- Outer body of a pitot-static probe on a drone's nose. It holds the pitot tube and picks up static pressure.
- Datum: the nose tip, on the body's midline; distances run fore and aft.
- The holder has a 4.2 mm bore, open from 4 mm behind the datum. The probe is glued into it all round, which also keeps outside air out of the static line. Its static outlet leaves 14 mm behind the datum, and the probe must stay ahead of that.
- The pitot tube, 1.9 mm outside, runs through the whole probe. Its open front end lies 42 mm ahead of the datum and must be sealed to the probe there.
- Static pressure is to be taken at least 20 mm ahead of the datum and led back round the pitot tube.
- Knocks in handling: 5 N sideways at the tip. Rain, -10 to 60 °C.
- Yearly need: 150.

Two pressures have to pass through one slim tube that gets knocked. I start from 4 × 2 mm stainless 304 tube, sawn to 54 mm, so that it reaches from the pitot's mouth to 12 mm behind the nose tip, 2 mm short of the static outlet.

The front 17 mm keeps the 2 mm bore. It fits round the 1.9 mm pitot tube with 0.05 mm a side, a gap that sealant can close. From the rear the bore is opened to 3 mm over 37 mm, which leaves a 0.55 mm ring for static air.

A 1 mm cross hole goes through both sides, 20 mm behind the tip and so 22 mm ahead of the nose. The front tapers from 4 to 2.6 mm over 4 mm.

The 5 N knock acts 46 mm from the holder. On the 4 × 3 mm section, with a modulus of 4.3 mm³, that gives 54 MPa, which the steel takes without a lasting bend.

The part in build123d (millimetres):

```python
"""Air probe. The outer tube of the pitot-static probe. The pitot tube is sealed into its nose.

z = 0 is the probe's tip and +z points forward; the datum, the drone's nose tip, lies at z = -42.
"""

from build123d import *

PROBE_D = 4
PROBE_BORE = 2
PROBE_LENGTH = 54
PROBE_NOSE = (2.6, 4)  # diameter at the tip, length of the taper
STATIC_BORE, STATIC_DEPTH, STATIC_HOLE, STATIC_AT = 3, 37, 1, 20  # the jacket round the pitot tube, and its cross hole
CUT = Mode.SUBTRACT


def discs(d, points, plane=Plane.XY):
    """A sketch of equal circles, for bosses and holes."""
    with BuildSketch(plane) as sketch:
        with Locations(*points):
            Circle(d / 2)
    return sketch.sketch


def disc(d, plane=Plane.XY):
    return discs(d, [(0, 0)], plane)


def outline(points, radius=0, plane=Plane.XY):
    """A polygon; a third number in a corner is that corner's own radius."""
    flat = [p[:2] for p in points]
    turn = sum(a[0] * b[1] - a[1] * b[0] for a, b in zip(flat, flat[1:] + flat[:1]))
    with BuildSketch(plane) as sketch:
        Polygon(*(flat if turn > 0 else flat[::-1]), align=None)
        for x, y, *own in points:
            if r := own[0] if own else radius:
                fillet(sketch.vertices().sort_by_distance((x, y, 0))[0], r)
    return sketch.sketch


def half_section(*points):
    """(radius, z) round a turned shape."""
    return outline(points, plane=Plane.XZ)


def level(z):
    return Plane.XY.offset(z)


with BuildPart() as probe:
    revolve(half_section((PROBE_BORE / 2, 0), (PROBE_NOSE[0] / 2, 0), (PROBE_D / 2, -PROBE_NOSE[1]), (PROBE_D / 2, -PROBE_LENGTH),
                         (PROBE_BORE / 2, -PROBE_LENGTH)), Axis.Z)
    extrude(disc(STATIC_BORE, level(-PROBE_LENGTH)), STATIC_DEPTH, mode=CUT)
    extrude(discs(STATIC_HOLE, [(0, -STATIC_AT)], Plane.YZ), PROBE_D, both=True, mode=CUT)

result = probe.part
```
